Height hold in our indoor quadcopter relies on a barometer that sits a few centimetres from four rotors. It needs a cover that passes slow pressure changes but calms gusts, and that keeps light off the sensor's port.

The sensor is 2 x 2.5 mm and 1.0 mm high, on a circuit board. A flat plastic ceiling lies 3.0 mm above the board, so 2.0 mm above the sensor's lid, where the port is. A wall nearby limits the cover to 6.5 mm square, centred on the sensor. The board floats on soft mounts beside a gyro, so the cover must not tie it to the ceiling. No load apart from that. 30,000 a year.

Air has to get through, and the board must stay free to float. Open-cell foam does both: its pores pass the slow change of pressure with height and choke short gusts, and it presses only lightly.

I make it 5 x 5 mm, which overhangs the lid by 1.5 mm at two sides and 1.25 mm at the others. Air and light then have to pass through foam to reach the port.

It is 3 mm thick in a 2 mm gap. Squeezed by a third, it stays in touch with lid and ceiling while the board moves on its mounts. A piece cut to the exact gap would open a slit at the first movement.

A plain block with 1 mm corner radii is die cut from sheet in one stroke.

CAD program (FreeCAD, mm):

```python
"""Barometer foam."""

import FreeCAD as App
import Part
from FreeCAD import Vector

FOAM_SIZE = (5, 5, 3)
PAD_CORNER = 1
size = FOAM_SIZE

pad = Part.makeBox(size[0], size[1], size[2], Vector(-size[0] / 2, -size[1] / 2, 0))
corners = [e for e in pad.Edges if e.BoundBox.ZLength > size[2] / 2]
pad = pad.makeFillet(PAD_CORNER, corners)

result = pad
Part.show(result)
```
